The door holds a loose 15 g lithium cell in the belly of a toy quadcopter. Children open it for every charge.

Datum: centre of the craft, y to the rear, heights from the body's joint plane, in mm.
- Bay opening: 26 wide, y from -22.5 to 32.8, rim at -11.8. The cell is 25 x 43 x 8.5.
- Hinge: two lugs with 11.6 between them, on a 1.5 pin at y -25.2, height -12.5.
- Catch: a sill in the bay's rear wall (y 32.8) at height -7.6. Its well is centred on x -8.2, 9.2 wide, and starts at y 26; a circuit board's edge overhangs its front at height 1.4.
- Hard landing: the cell presses on the door with 13 N.
- Opens with one finger, no tools; air must reach the cell.
- 60 mm of free height above the lawn, which lies at -81.
- 100,000 a year.

I mould door, hinge knuckle and latch as one piece of polypropylene, which stands repeated bending and saves a separate spring.

The latch is a U-shaped spring 1.7 mm thick that rises to height 0.8, under the board's edge. Folding it gives a long bending length in a shallow bay. Its barb reaches 0.6 mm over the sill with a level face, so a straight pull doesn't cam it open; the door's sag, worked out below, is kept too small to draw it off. A tab below takes the finger; I expect it to let go at 3 to 4 N, to be tested.

Eight slots make the door a grille. Across them 9.5 mm of bar remains; at the plate's own thickness, 13 N spread along the cell would bend it to about 28 MPa, close to PP's yield of about 30. With PP's modulus at 1,400 MPa, the same load would sag so thin a grille about 7 mm, tip its rear end up about 20° and swing the barb, 5 mm above the plate, 1.7 mm forward. The well's front, 0.5 mm ahead of the spring, would stop it sooner, but that could leave only 0.1 mm of the barb's 0.6 mm hold, less than such mouldings vary: a hard landing could drop the cell. So the five bars, and the crosspieces that join them, are 4 mm deep, from 1.9 mm ahead of the slots to 0.5 mm short of the latch. That brings the bars' stress to about 5 MPa and the barb's swing to 0.2 to 0.3 mm, so at least half its hold stays. The door opens to about 170°, where the front crosspiece meets the belly, clear of the cell's way out. The rest of the plate tapers from 2.1 mm at the hinge to 1.3 mm at the latch. The knuckle's 1.7 mm bore turns freely on the pin. The lowest point, the bars at -15.8, leaves 65.2 mm above the lawn. The tab, at -14.3, lies 4.7 mm behind them, free for a finger from the rear.

The model, in OpenSCAD:

```openscad
// Battery door. Hinged at the front and latched at the rear.

$fn = 96;
eps = 0.01;

WALL = 0.75;  // the body's wall round the bay; the door's plate covers its rim
BAY_HALF = 13;
BAY_Y = [-22.5, 32.8];
BAY_RIM = -11.8;
DOOR_T = [2.1, 1.3];
HINGE_Y = -25.2;
HINGE_R = 1.7;
KNUCKLE_HALF = 5.6;
HINGE_PIN = [1.5, 16];
HINGE_PLAY = 0.2;
LATCH_X = -8.2;
LATCH_Y = 26.5;
LATCH_HALF = 4.1;
LATCH_T = 1.7;
LATCH_TOP = 0.8;
LATCH_SILL = -7.6;
LATCH_BARB = 0.6;
HINGE_Z = BAY_RIM - 0.7;
DOOR_SLOT = [20, 4.5];
DOOR_SLOT_PITCH = [6.4, 21.8];
DOOR_SLOT_Y = 2.6;
GRILLE_Y = [-20.2, 26];
GRILLE_T = 4;  // a thinner grille sags in a hard landing and draws the barb off its sill

module bay(inset) {
    offset(r = 1 - inset)
        translate([1 - BAY_HALF, BAY_Y[0] + 1])
            square([2 * (BAY_HALF - 1), BAY_Y[1] - BAY_Y[0] - 2]);
}

// The arc of radius r that rounds the corner p between its neighbours a and b.
function fillet(a, p, b, r, steps = 24) =
    let (
        u = (a - p) / norm(a - p),
        v = (b - p) / norm(b - p),
        half = acos(u * v) / 2,
        centre = p + (u + v) / norm(u + v) * r / sin(half),
        from = p + u * r / tan(half) - centre,
        to = p + v * r / tan(half) - centre,
        start = atan2(from[1], from[0]),
        sweep = atan2(cross(from, to), from * to)
    )
    [for (i = [0:steps]) centre + r * [cos(start + sweep * i / steps), sin(start + sweep * i / steps)]];

// The door's U-spring in y and z: its inner face, then its outer face with the barb and the finger tab.
module latch_profile() {
    root = LATCH_Y;
    hook = BAY_Y[1] - 0.3;
    barb = BAY_Y[1] + LATCH_BARB;
    foot = BAY_RIM - DOOR_T[1];
    t = LATCH_T;
    inside = [
        [root + t, foot],
        [root + t + 0.2, LATCH_TOP - t],
        [hook - t - 1.1, LATCH_TOP - t],
        [hook - t - 0.2, LATCH_SILL],
        [hook - t - 0.1, foot - 1.2]
    ];
    outside = [
        [hook - 0.1, foot - 1.2],
        [hook, LATCH_SILL + 0.15],
        [barb, LATCH_SILL + 0.15],
        [barb, LATCH_SILL + 0.65],
        [hook - 0.5, LATCH_SILL + 3],
        [hook - 1.1, LATCH_TOP],
        [root + 0.2, LATCH_TOP],
        [root, foot]
    ];
    polygon([
        inside[0],
        each fillet(inside[0], inside[1], inside[2], 0.6),
        each fillet(inside[1], inside[2], inside[3], 0.6),
        inside[3],
        inside[4],
        for (i = [0:4]) outside[i],
        each fillet(outside[4], outside[5], outside[6], 0.6 + t),
        each fillet(outside[5], outside[6], outside[7], 0.6 + t),
        outside[7]
    ]);
}

// The width of the U-spring, with draft.
module latch_flanks() {
    height = 18;
    top_half = LATCH_HALF - height / tan(89);
    translate([LATCH_X, BAY_Y[1] + 5, BAY_RIM - DOOR_T[1] - 2])
        rotate([90, 0, 0])
            linear_extrude(BAY_Y[1] + 5)
                polygon([[-LATCH_HALF, 0], [LATCH_HALF, 0], [top_half, height], [-top_half, height]]);
}

module latch() {
    intersection() {
        translate([LATCH_X, 0, 0])
            rotate([90, 0, 90])
                linear_extrude(2 * (LATCH_HALF + 1), center = true)
                    latch_profile();
        latch_flanks();
    }
}

module door_outline() {
    difference() {
        bay(-WALL);
        translate([LATCH_X + LATCH_HALF + 1.2 - BAY_HALF, LATCH_Y + LATCH_T / 2])
            square([BAY_HALF, 10]);
        translate([0, HINGE_Y])
            square([HINGE_PIN[1] + 1, 3.2 * HINGE_R], center = true);  // room for the lugs
    }
    translate([-KNUCKLE_HALF, HINGE_Y])
        square([2 * KNUCKLE_HALF, 2 * HINGE_R]);
}

// The underside of the plate, which thins from the hinge to the latch.
function underside(y) =
    BAY_RIM - DOOR_T[0] + (DOOR_T[0] - DOOR_T[1]) * (y - HINGE_Y) / (LATCH_Y - HINGE_Y);

// The plate with the deep grille, in y and z.
module door_profile() {
    front = HINGE_Y - 1;
    rear = BAY_Y[1] + WALL + 1;
    polygon([
        [front, BAY_RIM],
        [front, underside(front)],
        [GRILLE_Y[0], underside(GRILLE_Y[0])],
        [GRILLE_Y[0], BAY_RIM - GRILLE_T],
        [GRILLE_Y[1], BAY_RIM - GRILLE_T],
        [GRILLE_Y[1], underside(GRILLE_Y[1])],
        [rear, underside(rear)],
        [rear, BAY_RIM]
    ]);
}

module plate() {
    intersection() {
        translate([0, 0, BAY_RIM - GRILLE_T - 1])
            linear_extrude(GRILLE_T + 2)
                door_outline();
        rotate([90, 0, 90])
            linear_extrude(2 * (BAY_HALF + WALL + 1), center = true)
                door_profile();
    }
}

module door_slots() {
    translate([0, DOOR_SLOT_Y, BAY_RIM - GRILLE_T - eps])
        linear_extrude(GRILLE_T + 2 * eps)
            for (i = [-1.5:1.5], j = [-0.5:0.5])
                translate([i * DOOR_SLOT_PITCH[0], j * DOOR_SLOT_PITCH[1]])
                    hull()
                        for (side = [-1, 1])
                            translate([0, side * (DOOR_SLOT[0] - DOOR_SLOT[1]) / 2])
                                circle(d = DOOR_SLOT[1]);
}

module hinge_cylinder(r, length) {
    translate([0, HINGE_Y, HINGE_Z])
        rotate([0, 90, 0])
            cylinder(r = r, h = length, center = true);
}

module door() {
    difference() {
        union() {
            plate();
            hinge_cylinder(HINGE_R, 2 * KNUCKLE_HALF);
        }
        door_slots();
        hinge_cylinder(HINGE_PIN[0] / 2 + HINGE_PLAY / 2, 2 * KNUCKLE_HALF + 2 * eps);
    }
    latch();
}

door();
```
